We need 2,000 wheel discs a year for a small indoor robot; each carries a round silicone tyre, 50 mm outside with a 6.4 mm cord, and is driven by a cross-shaped servo horn. With the disc's inner face as datum, the horn takes up the first 1.8 mm outward, with two arms reaching 17 mm from the axis (5.4 wide at the root, 3.4 at the tip) and two reaching 8.5 mm (3.8 and 3.4), all round a hub of 6.6 mm diameter, and the shaft ends at that face with an M2 thread 6.5 mm deep for an M2 × 8 pan-head bolt. The robot's side is 0.7 mm inboard, and there is 15 mm of room outward. A pupil holding the wheel loads it with 0.22 N m, and one leaning on the robot adds up to 44 N at the tread.

The horn's arms carry the torque, so the disc has a pocket of their shape, 1.8 mm deep with 0.2 mm of play. At a lever of about 15 mm, two long arms press with 220/(2 × 15) = 7 N each, which is little for PLA.

The bolt clamps disc and horn to the shaft. Its seat is 3.4 mm from the inner face: 1.6 mm of plastic remains over the horn, and 4.6 mm of thread engages. The head sinks inside the 7.8 mm width and can't scrape anything.

The tyre sits in a round groove. Its root radius is 19 mm against the tyre's free 18.6, so the silicone is stretched about 2% and grips. The 43.6 mm rim leaves about half of the cord standing out.

The disc prints outer face down, with the pocket on top. The groove's inner flank would then overhang, so it runs out straight, and 0.1 mm layers print it without support.

CAD program (CadQuery, mm):

```python
"""Wheel. Axis z, inner face on z = 0."""

import math

import cadquery as cq

FIT = 0.2
CLEAR_D = 2.3
HEAD_ROOM_D = 4.4
PILOT_SINK = 0.3
TYRE_D, CORD = 50, 6.4
WHEEL_W = 7.8
WHEEL_D = 43.6
RIM_EDGE, GROOVE_R, GROOVE_FLANK, TYRE_STRETCH = 0.4, 3.1, 33, 0.4
BOLT_BORE, BOLT_LEAD, BOLT_SEAT = 5, 0.5, 3.4
HORN_HUB_D = 6.6
HORN_T = 1.8
HORN_ARMS = [(17, 5.4, 3.4), (8.5, 3.8, 3.4)]  # reach, root width, tip width of the long and the short pair


def horn(play):
    """The cross of the servo horn, or its pocket."""
    cross = cq.Workplane("XY").circle(HORN_HUB_D / 2 + 3 * play).extrude(HORN_T)
    for turn, (reach, root, tip) in zip((0, 90), HORN_ARMS):
        end = reach - tip / 2
        half_root, half_tip = root / 2 + play, tip / 2 + play
        arms = (
            cq.Workplane("XY")
            .moveTo(-end, -half_tip)
            .lineTo(0, -half_root)
            .lineTo(end, -half_tip)
            .threePointArc((end + half_tip, 0), (end, half_tip))
            .lineTo(0, half_root)
            .lineTo(-end, half_tip)
            .threePointArc((-end - half_tip, 0), (-end, -half_tip))
            .close()
            .extrude(HORN_T)
        )
        cross = cross.union(arms.rotate((0, 0, 0), (0, 0, 1), turn))
    return cross


rim, root = WHEEL_D / 2, TYRE_D / 2 - CORD + TYRE_STRETCH
section = [(CLEAR_D / 2, 0), (rim, 0), (rim, WHEEL_W - RIM_EDGE), (rim - RIM_EDGE, WHEEL_W), (BOLT_BORE / 2 + BOLT_LEAD, WHEEL_W),
           (BOLT_BORE / 2, WHEEL_W - BOLT_LEAD), (BOLT_BORE / 2, BOLT_SEAT + BOLT_LEAD), (HEAD_ROOM_D / 2, BOLT_SEAT), (CLEAR_D / 2, BOLT_SEAT)]
wheel = cq.Workplane("XZ").polyline(section).close().revolve(360, (0, 0), (0, 1))

# the tyre's round seat; its inner flank runs out straight, to print without support
across = GROOVE_R * math.cos(math.radians(GROOVE_FLANK))
along = GROOVE_R * math.sin(math.radians(GROOVE_FLANK))
seat_x, seat_z = root + GROOVE_R, WHEEL_W / 2
groove = (
    cq.Workplane("XZ")
    .moveTo(seat_x - along, seat_z - across)
    .threePointArc((root, seat_z), (seat_x, seat_z + GROOVE_R))
    .lineTo(seat_x - along + across, seat_z - across - along)
    .close()
    .revolve(360, (0, 0), (0, 1))
)
wheel = wheel.cut(groove).cut(horn(FIT))

mouth = wheel.faces("<Z").val().innerWires()[0]
wheel = wheel.newObject(mouth.Edges()).chamfer(PILOT_SINK)

result = wheel
```
